- Closes the right end of a bench machine's steel cabinet, takes mains and pedal, and steadies a reel arm.
- Datum: lower front corner of the outer face; y rearward, z up.
- Hood, 2 mm steel: inside upright at y 0 to z 17.5, leaning back 27° to z 122, level to y 375; corner radii 2 mm.
- Floor plate at z 0: M4 screws from below at y 27, 134, 352, 14 mm inboard.
- Arm bracket, 12 mm thick, against the outside from z 47 up; M5 threads at y 217.5, z 57, 77, 97. It must line up with a rail that stands on the cabinet. The arm is screwed to both. The rail is aluminium, 12 x 52 mm, and its nearest stand is 162 mm inboard.
- Arm, winder and reel weigh an estimated 60 N. If all hung at the reel's axis, 496 mm out, the top screw would pull 60 x 496 / 50 = 600 N.
- Mains inlet, body 27.4 wide, 47.4 high: y 327, z 52; M3 screws 20 mm either side.
- Pedal socket, 16 mm: y 272, z 32. M12 gland: y 272, z 87.
- Earth point: y 337, z 102.
- 200 a year.

Mains enters through this wall of a steel cabinet, so it has to be earthed, and it has to hold the bracket of the reel arm. I use 2 mm DC01, laser-cut, with one fold, welded into the hood and powder-coated with it. The coat is masked at the earth point, where a 4 mm hole takes a pressed stud.

The bracket's screws pass through from inside. In the worst case the top one pulls 600 N. Under its 8.5 mm head the sheet shears over 8.5 x π x 2 = 53 mm², which is 11 MPa. Bending is far worse. Hinged at foot and deck, 122 mm apart, the wall takes the couple as 60 x 496 / 122 = 244 N at each, which makes 244 x 47 = 11 500 N mm at the bracket's lower edge. Over some 80 mm of sheet, with a modulus of 80 x 2² / 6 = 53 mm³, that is about 215 MPa, and DC01 can yield from 140 MPa. So this wall can't carry the arm alone; it only steadies it. The rail carries it: 60 x (496 + 162) = 39 500 N mm at its nearest stand is 7 MPa in its section. The arm must be screwed to the rail before a reel goes on. The holes are 6 mm for M5, so the bracket can shift 0.5 mm any way to meet the rail, because a welded cabinet won't put it there exactly.

The inlet's window is 28 x 48 mm, 0.3 mm clear all round. Its screws get M3 clinch nuts in 4.2 mm holes. A 22 mm foot, folded inward, carries three M4 clinch nuts, since 2 mm of sheet holds fewer than three M4 threads.

CAD program (CadQuery, mm):

```python
"""Right side. The lower front corner of its outer face, the brief's datum, lies at (0, -202, 38); inboard is -x."""

from math import cos, radians, tan
import cadquery as cq

CLINCH = {3: (4.2, 6.3, 1.5), 4: (5.4, 7.9, 2), 6: (8.7, 11, 4)}  # self-clinching nuts: hole, outside, height
CAB_X, CAB_FRONT, LEAN = 280, -204, 27
CAB_REAR = 175
FOOT_H, BASE_T, SHEET = 35, 3, 2
FLOOR = FOOT_H + BASE_T
SKIRT_Z = 56
HIGH_DECK = 162
LIP = 22
BASE_SCREWS = [(x, y) for x in (-266, 266) for y in (-175, -68, 150)]
INLET = (125, 90)
PEDAL = (70, 70)
WINDER_GLAND = (70, 125)
WALL_EARTH = (135, 140)
RAIL_IN = 9.5
RAIL_T = 12
ARM_BRACKET_SCREWS = [95, 115, 135]


def slope_y(z):
    return CAB_FRONT + (z - SKIRT_Z) * tan(radians(LEAN))


INLET_SCREWS = [(INLET[0] + y, INLET[1]) for y in (-20, 20)]

# The wall fits inside the hood, one sheet thickness in from its outside.
y0, y1 = CAB_FRONT + SHEET, CAB_REAR - SHEET
top = HIGH_DECK - SHEET
slope_shift = SHEET / cos(radians(LEAN))
skirt_top = SKIRT_Z + (SHEET - slope_shift) / tan(radians(LEAN))

outline = (
    cq.Workplane("YZ")
    .polyline([
        (y1, FLOOR),
        (y1, top),
        (slope_y(top) + slope_shift, top),
        (y0, skirt_top),
        (y0, FLOOR),
    ])
    .close()
    .extrude(LIP, both=True)
    .edges("|X").edges("not <Z")
    .fillet(SHEET)
)

# The sheet is bent at an inner radius of one thickness.
side = (
    cq.Workplane("XZ", origin=(0, y1, 0))
    .moveTo(-LIP, FLOOR)
    .lineTo(-2 * SHEET, FLOOR)
    .tangentArcPoint((0, FLOOR + 2 * SHEET), relative=False)
    .lineTo(0, HIGH_DECK)
    .lineTo(-SHEET, HIGH_DECK)
    .lineTo(-SHEET, FLOOR + 2 * SHEET)
    .tangentArcPoint((-2 * SHEET, FLOOR + SHEET), relative=False)
    .lineTo(-LIP, FLOOR + SHEET)
    .close()
    .extrude(y1 - y0)
    .intersect(outline)
)

side = (
    side.copyWorkplane(cq.Workplane("XY", origin=(0, 0, FLOOR + SHEET)))
    .pushPoints([(x - CAB_X, y) for x, y in BASE_SCREWS if x > 0])
    .hole(CLINCH[4][0], SHEET)
)

side = (
    side.copyWorkplane(cq.Workplane("YZ"))
    .pushPoints([INLET]).rect(28, 48).cutBlind(-SHEET)
    .pushPoints(INLET_SCREWS).hole(CLINCH[3][0], SHEET)
    .pushPoints([PEDAL]).hole(16.2, SHEET)
    .pushPoints([WINDER_GLAND]).hole(12.5, SHEET)
    .pushPoints([WALL_EARTH]).hole(4, SHEET)
    .pushPoints([(RAIL_IN + RAIL_T / 2, z) for z in ARM_BRACKET_SCREWS]).hole(6, SHEET)
)

result = side
```
